In the swivel joint of a handling robot, a motor beside the axis drives a hollow reducer through one spur stage. We need the larger gear, 1,500 a year.

- Ratio 3:1. The pinion has 24 teeth, module 2.5, 20°, and runs 120 mm from the axis. Its teeth reach from 1 mm below to 27 mm above the reducer's input flange.
- The gear sits on that flange, which is 134 mm across. A spigot of 95.95 mm stands 8 mm up from it, and six M8 threads, 10 mm deep, lie on a 116 mm circle.
- A fixed 80 mm sleeve passes through the middle.
- The housing's roof is 30 mm above the flange.
- Peak torque is 264 N m; top speed is about 1,130 rpm, in grease.
- Backlash of the pair should be about 0.2 mm; the pinion's teeth are already 0.1 mm thin.

Three times 24 gives 72 teeth, and 2.5 × (24 + 72) / 2 is the required 120 mm. The peak force on a tooth is 264 N m / 0.09 m = 2.9 kN. Over a face of 25 mm that bends the root with about 2,930 / (25 × 2.5 × 0.43) = 109 MPa, which case-hardened 16MnCr5 carries easily. The face also lies wholly within the pinion's.

The blank is turned, then hobbed and hardened, and the 96 mm bore is ground afterwards so that it centres on the spigot. The teeth are cut 0.1 mm thin and run as hardened; with the pinion's 0.1 that makes the backlash asked for.

Inside the rim the gear is recessed to a 12 mm web. The six M8 heads, 8 mm high, stand on it and stay 5 mm below the gear's top, clear of the roof. M8 × 20 screws then reach 8 mm into the flange.

CAD program (build123d, mm):

```python
"""Centre gear."""

import math
from collections import namedtuple
from build123d import *

DRAFT = 1.5
SHRINK = 0.998  # bore of a hub that is pressed on warm, as a share of its shaft
SEAT_TIGHT = 0.012  # interference of a bearing ring in a gear or on its stem
LEAD_IN = 0.5
PITCH = {3: 0.5, 4: 0.7, 5: 0.8, 6: 1, 8: 1.25, 10: 1.5, 12: 1.75, 16: 2, 20: 2.5}
CLEARANCE = {3: 3.4, 4: 4.5, 5: 5.5, 6: 6.6, 8: 9, 10: 11, 12: 13.5, 16: 17.5, 20: 22}
MOTOR_1_Z = 365
GEARBOX_BACK = 270
GEARBOX_IN = 292
BEVEL_CLIP = 98
CASE_FLOOR = -110
Key = namedtuple("Key", "width height length sunk")
LOW_KEY, SMALL_KEY = Key(6, 4, 16, 2.5), Key(5, 5, 12, 3)  # DIN 6885-3 and DIN 6885-1
Spur = namedtuple("Spur", "module teeth width")
SWIVEL_PINION, CENTRE_GEAR = Spur(2.5, 24, 28), Spur(2.5, 72, 25)
WRIST_PINION, WRIST_WHEEL, TRANSFER_GEAR = Spur(2, 30, 16), Spur(2, 60, 16), Spur(2, 59, 14)
PRESSURE_ANGLE = 20
BACKLASH = 0.1
WHEEL_X = {4: 342, 5: 320, 6: 298}  # rear faces of the three wrist wheels
Shaft = namedtuple("Shaft", "d wall seat back shoulder front key key_at spline")  # nested in the forearm; places along it
SHAFTS = {4: Shaft(48, 7, 45, 382, 424, 951, LOW_KEY, 396, Spur(1, 46, 28)),
          5: Shaft(32, 6, 30, 342, 372, 1117, LOW_KEY, 352, Spur(1, 30, 32)),
          6: Shaft(18, 0, 15, 283, 333, 1165, SMALL_KEY, 306, Spur(0.6, 28, 30))}
CENTRE_GEAR_Z, CENTRE_GEAR_PILOT, CENTRE_GEAR_CIRCLE, CENTRE_GEAR_WEB = 261, 96, 116, 12
Motor = namedtuple("Motor", "name square plate pilot circle screw body stator brake encoder shaft shoulder reach key plug kg")
LARGE_MOTOR = Motor("AC servo motor 5.5 kW 200 V 42 A, 35 N m rated, 88 peak, 4500 rpm, with 24 V spring brake and absolute encoder",
                    180, 18, 114.3, 200, 12, 172, 165, 222, 262, 32, 15, 80, Key(10, 8, 50, 5), 40, 26)
SMALL_MOTOR = Motor("AC servo motor 2 kW 200 V 18 A, 12.7 N m rated, 32 peak, 4500 rpm, with 24 V spring brake and absolute encoder",
                    130, 12, 110, 145, 8, 124, 125, 175, 210, 22, 12, 55, Key(6, 4, 32, 2.5), 32, 10)
BALL_BEARING = {"6002": (15, 32, 9), "6005": (25, 47, 12), "6206": (30, 62, 16), "6816": (80, 100, 10), "16006": (30, 55, 9), "6302": (15, 42, 13), "6908": (40, 62, 12), "6909": (45, 68, 12)}
SHAFT_SEALS = {5: (32, 52, 7), 6: (18, 35, 7)}


def polar(r, degrees):
    return r * math.cos(math.radians(degrees)), r * math.sin(math.radians(degrees))


WAY = {"+X": (1, 0, 0), "-X": (-1, 0, 0), "+Y": (0, 1, 0), "-Y": (0, -1, 0), "+Z": (0, 0, 1), "-Z": (0, 0, -1)}


def at(x=0, y=0, z=0, way="+Z", ref=None):
    """A place whose own Z points along way, and whose own X along ref."""
    ref = ref or {"+X": "-Z", "-X": "+Z"}.get(way, "+X")
    return Plane((x, y, z), WAY[ref], WAY[way]).location


def spots(place, points):
    return [place * Pos(x, y) for x, y in points]


def circle(place, d, count, start=0, step=None):
    return spots(place, [polar(d / 2, start + k * (step or 360 / count)) for k in range(count)])


def bounded(bends):
    """The face inside a run of corners (one point) and arcs (three points), joined by straight lines."""
    edges = []
    for this, following in zip(bends, bends[1:] + bends[:1]):
        if len(this) == 3:
            edges.append(Edge.make_three_point_arc(*this))
        if (this[-1] - following[0]).length > 1e-6:
            edges.append(Edge.make_line(this[-1], following[0]))
    face = Face(Wire(edges))
    return face if face.normal_at().Z > 0 else bounded([bend[::-1] for bend in bends[::-1]])


def outline(*corners):
    """A polygon; a third number rounds that corner."""
    points, bends = [Vector(*c[:2]) for c in corners], []
    for k, (corner, p) in enumerate(zip(corners, points)):
        if len(corner) == 2:
            bends.append([p])
            continue
        a, b = (points[k - 1] - p).normalized(), (points[(k + 1) % len(points)] - p).normalized()
        half = math.acos(a.dot(b)) / 2
        run = corner[2] / math.tan(half)
        bends.append([p + a * run, p + (a + b).normalized() * corner[2] * (1 / math.sin(half) - 1), p + b * run])
    return bounded(bends)


def oblong(x0, x1, y0, y1, r):
    return outline((x0, y0, r), (x1, y0, r), (x1, y1, r), (x0, y1, r))


def centred(w, h, r):
    return oblong(-w / 2, w / 2, -h / 2, h / 2, r)


def belt(*wheels):
    """The outline that runs anticlockwise over circles (x, y, r); a negative radius is a hollow."""
    headings = []
    for (x0, y0, r0), (x1, y1, r1) in zip(wheels, wheels[1:] + wheels[:1]):
        headings.append(math.degrees(math.atan2(y1 - y0, x1 - x0) - math.acos((r0 - r1) / math.hypot(x1 - x0, y1 - y0))))
    bends = []
    for k, (x, y, r) in enumerate(wheels):
        sweep = (headings[k] - headings[k - 1]) % 360 - 360 * (r < 0)
        bends.append([Vector(x, y) + Vector(*polar(r, headings[k - 1] + sweep * f)) for f in (0, 0.5, 1)])
    return bounded(bends)


def slab(place, face, height, edge=0, draft=DRAFT):
    """An outline drawn out with draft, its far edge rounded; a negative height goes the other way."""
    with BuildPart() as part:
        extrude(face, abs(height), taper=draft)
        if edge:
            fillet(part.faces().sort_by(Axis.Z)[-1].edges(), edge)
    return place * (part.part if height > 0 else part.part.mirror(Plane.XY))


def spun(place, *profile):
    """A profile of (radius, height) corners revolved about the place's Z."""
    with BuildPart() as part:
        revolve(Plane.XZ * outline(*profile), Axis.Z)
    return place * part.part


def rod(place, d, z0, z1):
    return spun(place, (0, z0), (d / 2, z0), (d / 2, z1), (0, z1))


def steps(start, *runs, bore=0, chamfer=LEAD_IN):
    """The profile of a turned piece from runs (diameter, up to height), both ends chamfered outside and inside."""
    points, z = [], start
    for d, to in runs:
        points += [(d / 2, z), (d / 2, to)]
        z = to
    (r0, _), (r1, _), r = points[0], points[-1], bore / 2
    outside = [(r0 - chamfer, start), (r0, start + chamfer), *points[1:-1], (r1, z - chamfer), (r1 - chamfer, z)]
    return outside + ([(r + chamfer, z), (r, z - chamfer), (r, start + chamfer), (r + chamfer, start)] if bore else [(0, z), (0, start)])


def bores(start, *runs):
    """The inside of such a profile, from runs (diameter, up to height); it follows the outside."""
    (r0, z0), *middle, (r1, z1) = steps(start, *runs)[:-2]
    return [(r1 + 2 * LEAD_IN, z1), *middle[::-1], (r0 + 2 * LEAD_IN, z0)]


Flat = namedtuple("Flat", "places length width height")  # an open face
Groove = namedtuple("Groove", "places d height island", defaults=(0,))  # an undercut
Trough = namedtuple("Trough", "places length width height")  # a closed pocket, from its floor
Slot = namedtuple("Slot", "places key")  # a keyway in a shaft, from its floor
Drilled = namedtuple("Drilled", "places d depth")
Reamed = namedtuple("Reamed", "places d depth")
Tapped = namedtuple("Tapped", "places d depth pitch", defaults=(0,))
TROUGH_CORNER, REAM_RUN_OUT, TAP_RUN_OUT = 10.5, 2, 2  # the last in pitches


def cutter(cut):
    """The room that one feature takes."""
    here = Location()
    if isinstance(cut, Flat):
        return Solid.make_box(cut.length, cut.width, cut.height, Plane((-cut.length / 2, -cut.width / 2, 0)))
    if isinstance(cut, Trough):
        return slab(here, centred(cut.length, cut.width, TROUGH_CORNER), cut.height, draft=0)
    if isinstance(cut, Slot):
        return make_key(cut.key)
    r = cut.d / 2
    if isinstance(cut, Drilled):
        return rod(here, cut.d, -cut.depth, 0)
    if isinstance(cut, Reamed):
        return rod(here, cut.d, -cut.depth - REAM_RUN_OUT, 0)
    if isinstance(cut, Tapped):
        pitch = cut.pitch or PITCH[cut.d]
        floor = -cut.depth - TAP_RUN_OUT * pitch
        return spun(here, (0, 0), (r, 0), (r, -cut.depth), (r - pitch / 2, -cut.depth), (r - pitch / 2, floor), (0, floor))
    inner, h, c = cut.island / 2, cut.height, LEAD_IN
    if isinstance(cut, Groove) or not cut.fit:
        return spun(here, (inner, 0), (r, 0), (r, h), (inner, h))
    if inner:
        return spun(here, (inner, 0), (r, 0), (r, h), (inner - c, h), (inner, h - c))
    return spun(here, (0, 0), (r, 0), (r, h - c), (r + c, h), (0, h))


def machine(cuts):
    """Cuts the features out of the part that is being built."""
    if cuts:
        add([place * room for cut, room in zip(cuts, map(cutter, cuts)) for place in cut.places], mode=Mode.SUBTRACT)


def screw_holes(places, d, depth):
    return Drilled(places, CLEARANCE[d], depth + 1)


def turned(profile, cuts=()):
    with BuildPart() as part:
        with BuildSketch(Plane.XZ):
            add(outline(*profile))
        revolve(axis=Axis.Z)
        machine(cuts)
    return part.part


def tooth_half_angle(module, teeth, r, backlash):
    """Half the angle that an involute tooth takes at radius r, in radians."""
    pitch, pressure = module * teeth / 2, math.radians(PRESSURE_ANGLE)
    roll = math.acos(min(1, pitch * math.cos(pressure) / r))
    return (math.pi * module / 2 - backlash) / (2 * pitch) + math.tan(pressure) - pressure - math.tan(roll) + roll


def tip_diameter(gear):
    return gear.module * (gear.teeth + 2)


def spur_gap(gear, backlash=BACKLASH):
    """The gap between two teeth, about +X."""
    m, pitch = gear.module, gear.module * gear.teeth / 2
    root, start = pitch - 1.25 * m, max(pitch - 1.25 * m, pitch * math.cos(math.radians(PRESSURE_ANGLE)))
    radii = [start + (pitch + 1.1 * m - start) * (k / 5) ** 1.5 for k in range(6)]
    foot, *flank = [polar(r, 180 / gear.teeth - math.degrees(tooth_half_angle(m, gear.teeth, r, backlash))) for r in [root, *radii]]
    with BuildSketch() as gap:
        with BuildLine():
            for way in (1, -1):
                Spline(*[(x, way * y) for x, y in flank])
                if start > root:
                    Line((foot[0], way * foot[1]), (flank[0][0], way * flank[0][1]))
            for x, y in (foot, flank[-1]):
                Line((x, y), (x, -y))
        make_face()
    return gap.face()


def keyway_top(bore, key):
    return round(bore / 2 - key.sunk + key.height + 0.3, 1)


def cut_keyway(bore, key):
    Box(keyway_top(bore, key), key.width, 400, align=(Align.MIN, Align.CENTER, Align.CENTER), mode=Mode.SUBTRACT)


Wheel = namedtuple("Wheel", "gear start profile bore key cuts", defaults=(None, ()))  # the teeth begin at height start


def pinion_length(axis):
    return max(WHEEL_X[axis] + WRIST_PINION.width - GEARBOX_BACK, SMALL_MOTOR.reach + 1)


def wrist_pinion(axis):
    start, end, m = WHEEL_X[axis] - GEARBOX_BACK, pinion_length(axis), SMALL_MOTOR
    runs = [(36, start), (tip_diameter(WRIST_PINION), start + WRIST_PINION.width)] + [(36, end)] * (end > start + WRIST_PINION.width)
    return Wheel(WRIST_PINION, start, steps(m.shoulder, *runs, bore=m.shaft), m.shaft, m.key)


def puller_threads(gear, z):
    return [Tapped(circle(at(z=z + gear.width), 84, 2, 90), 8, gear.width + 3)]


def wrist_wheel(axis, own, inner=None, hub=None):
    """It is shrunk on against its own bearing, and holds the bearing and the seal of the next shaft inside it."""
    shaft, x, teeth = SHAFTS[axis], WHEEL_X[axis], (tip_diameter(WRIST_WHEEL), WRIST_WHEEL.width)
    bore, end, nose = shaft.seat * SHRINK, shaft.shoulder - BALL_BEARING[own][2] - x, shaft.seat + 9
    if inner:
        floor, seat = SHAFTS[axis + 1].shoulder - x, BALL_BEARING[inner][1] - SEAT_TIGHT
        _, seal, width = SHAFT_SEALS[axis + 1]
        profile = [*steps(0, teeth, (hub, end - 6), (nose, end))[:-2], *bores(0, (seat, floor), (seal, floor + 1 + width), (bore, end))]
    else:
        profile = steps(GEARBOX_IN - x, (nose, 0), teeth, (nose, end), bore=bore)
    return Wheel(WRIST_WHEEL, 0, profile, bore, shaft.key, puller_threads(WRIST_WHEEL, 0))


SWIVEL_PINION_END = MOTOR_1_Z - CENTRE_GEAR_Z + 1
TRANSFER_START, TRANSFER_SEAT = 2 - CASE_FLOOR, 25
TRANSFER_END = TRANSFER_START + TRANSFER_GEAR.width
CENTRE_GEAR_SCREWS = circle(at(z=CENTRE_GEAR_WEB), CENTRE_GEAR_CIRCLE, 6)
WHEELS = {
    "Swivel pinion": Wheel(SWIVEL_PINION, SWIVEL_PINION_END - SWIVEL_PINION.width, steps(LARGE_MOTOR.shoulder, (50, SWIVEL_PINION_END - SWIVEL_PINION.width),
                           (tip_diameter(SWIVEL_PINION), SWIVEL_PINION_END), bore=LARGE_MOTOR.shaft), LARGE_MOTOR.shaft, LARGE_MOTOR.key),
    "Centre gear": Wheel(CENTRE_GEAR, 0, [*steps(0, (tip_diameter(CENTRE_GEAR), CENTRE_GEAR.width))[:4], (72, CENTRE_GEAR.width), (72, CENTRE_GEAR_WEB), (CENTRE_GEAR_PILOT / 2, CENTRE_GEAR_WEB),
                         (CENTRE_GEAR_PILOT / 2, LEAD_IN), (CENTRE_GEAR_PILOT / 2 + LEAD_IN, 0)], CENTRE_GEAR_PILOT, None, [screw_holes(CENTRE_GEAR_SCREWS, 8, CENTRE_GEAR_WEB)]),
    "Roll pinion": wrist_pinion(4),
    "Tilt pinion": wrist_pinion(5),
    "Turn pinion": wrist_pinion(6),
    "Roll wheel": wrist_wheel(4, "6909", "16006", 72),
    "Tilt wheel": wrist_wheel(5, "16006", "6302", 50),
    "Turn wheel": wrist_wheel(6, "6302"),
    "Transfer gear": Wheel(TRANSFER_GEAR, TRANSFER_START, steps(BEVEL_CLIP, (40, TRANSFER_START), (tip_diameter(TRANSFER_GEAR), TRANSFER_END), bore=TRANSFER_SEAT * SHRINK),
                           TRANSFER_SEAT * SHRINK, LOW_KEY, puller_threads(TRANSFER_GEAR, TRANSFER_START)),
}


def make_key(key):
    reach = (key.length - key.width) / 2
    return slab(at(), belt((-reach, 0, key.width / 2), (reach, 0, key.width / 2)), key.height, draft=0)


name = "Centre gear"

wheel = WHEELS[name]
gap = slab(at(z=wheel.start), spur_gap(wheel.gear), wheel.gear.width, draft=0)
with BuildPart() as gear:
    add(turned(wheel.profile, wheel.cuts))
    with PolarLocations(0, wheel.gear.teeth, 180 / wheel.gear.teeth):
        add(gap, mode=Mode.SUBTRACT)
    if wheel.key:
        cut_keyway(wheel.bore, wheel.key)

result = gear.part
```
